Everything a robot arm carries hangs on this ring between its last reducer and the tool.

- Datum: the reducer's output face, 76 mm across, of which 2 mm in height can be used for centring. Eight M4 threads on a 62 mm circle, the first at 22.5°. Its hole is 48 mm across, and in it turns the reducer's hollow input shaft, bore 41 mm, which ends 1 mm behind the datum.
- Tool face: 15 mm in front. Four M6 on a 63 mm circle at 0°, 90° and so on, and a 6 mm locating hole at 45°. The tool centres on an outside diameter of 80 mm.
- A rubber seal lip runs on the same 80 mm, between 0.5 and 7.5 mm above the datum.
- The wrist's cap, which holds that seal, stands still round the ring and reaches 9 mm above the datum. That leaves the tool the front 6 mm of the rim.
- A lining tube, 40 mm across, is glued in from the front. Its head is 50 mm across and 4 mm thick, with its underside 3 mm above the datum.
- Load 20 kg, 30 N m of tilt at the datum, 50 N m peak about the axis.
- Tools change often. 200 a year.

A seal lip and frequent tool changes both wear the surface, so the ring is C45 steel. As delivered and turned, that is too soft for the lip: it has some 200 HB, and a lip wants 45 HRC and no turning marks. So the rim is turned 0.3 mm larger, induction-hardened in front of the datum to at least 50 HRC, 1 to 1.5 mm deep, and then plunge-ground to 80 mm. It stays free of paint. The screw holes keep 5 mm from the rim, so the hard layer doesn't reach them. The rest is turned: rim and front bore come from one chucking, and the rim is ground in one set-up, so tool and seal share one centre.

At the back a 2 mm deep recess slips over the reducer's 76 mm output and centres the ring. That leaves a skirt 2 mm thick under the 80 mm rim.

The bore is 41 mm for the first 3 mm and 50 mm from there on. The step carries the lining tube's head.

Two screw circles almost coincide, at 62 and 63 mm, so they are set 22.5° apart, with about 5 mm of steel between neighbours. The M4 heads sink 6 mm, which puts them 2 mm below the tool's face. The M6 threads are 9 mm deep and blind; after the drill's point some 2.6 mm of floor remain, so a tool screw can't press on the reducer.

CAD program (CadQuery, mm):

```python
"""Tool flange."""

import math
import cadquery as cq

FLANGE_OUT = 100
OUTPUT_SCREWS = 8
WRIST_FACE = -85
TOOL_D, TOOL_BORE, TOOL_CIRCLE = 80, 50, 63  # ISO 9409-1-63-4-M6: a tool centres on the rim, 80 h8 and 6 proud, as the hollow wrist's bore is wider than the standard's recess
LINER_HEAD = (3, 7)
SW6_PILOT, SW6_OUT, SW6_OUT_CIRCLE, SW6_BORE = 2, 76, 62, 41
M4_CLEAR, M4_SINK = 4.5, 8
M6_PITCH = 1


def blind_hole(d, depth, drill, deep):
    """A finished hole down from z = 0, with the deeper pilot drill and its 140 degree point."""
    tip = drill / 2 / math.tan(math.radians(70))
    return (
        cq.Workplane("XZ")
        .polyline([(0, 0), (d / 2, 0), (d / 2, -depth), (drill / 2, -depth), (drill / 2, -deep), (0, -deep - tip)])
        .close()
        .revolve(360, (0, 0), (0, 1))
        .val()
    )


TOOL_T = FLANGE_OUT + WRIST_FACE
# The rim is drawn as finished: induction-hardened in front of z = 0, to at least 50 HRC and 1 to 1.5 deep, then plunge-ground to 80 h8 for the seal's lip
TOOL_PROFILE = [(SW6_BORE / 2, 0), (SW6_OUT / 2, 0), (SW6_OUT / 2, -SW6_PILOT), (TOOL_D / 2, -SW6_PILOT), (TOOL_D / 2, TOOL_T - 0.5), (TOOL_D / 2 - 0.5, TOOL_T),
                (TOOL_BORE / 2 + 1, TOOL_T), (TOOL_BORE / 2, TOOL_T - 1), (TOOL_BORE / 2, LINER_HEAD[0]), (SW6_BORE / 2, LINER_HEAD[0])]

tapped = blind_hole(6, 9, 6 - M6_PITCH, 9 + 2.5 * M6_PITCH)
reamed = blind_hole(6, 7, 6 - 0.2, 7 + 1)

flange = (
    cq.Workplane("XZ")
    .polyline(TOOL_PROFILE)
    .close()
    .revolve(360, (0, 0), (0, 1))
    # Output screws
    .copyWorkplane(cq.Workplane("XY", origin=(0, 0, TOOL_T)))
    .polarArray(SW6_OUT_CIRCLE / 2, 180 / OUTPUT_SCREWS, 360, OUTPUT_SCREWS)
    .cboreHole(M4_CLEAR, M4_SINK, 6)
    # Tool's M6 threads and dowel
    .copyWorkplane(cq.Workplane("XY", origin=(0, 0, TOOL_T)))
    .polarArray(TOOL_CIRCLE / 2, 0, 360, 4)
    .cutEach(lambda loc: tapped.moved(loc), True)
    .copyWorkplane(cq.Workplane("XY", origin=(0, 0, TOOL_T)))
    .polarArray(TOOL_CIRCLE / 2, 45, 360, 1)
    .cutEach(lambda loc: reamed.moved(loc), True)
)

result = flange
```
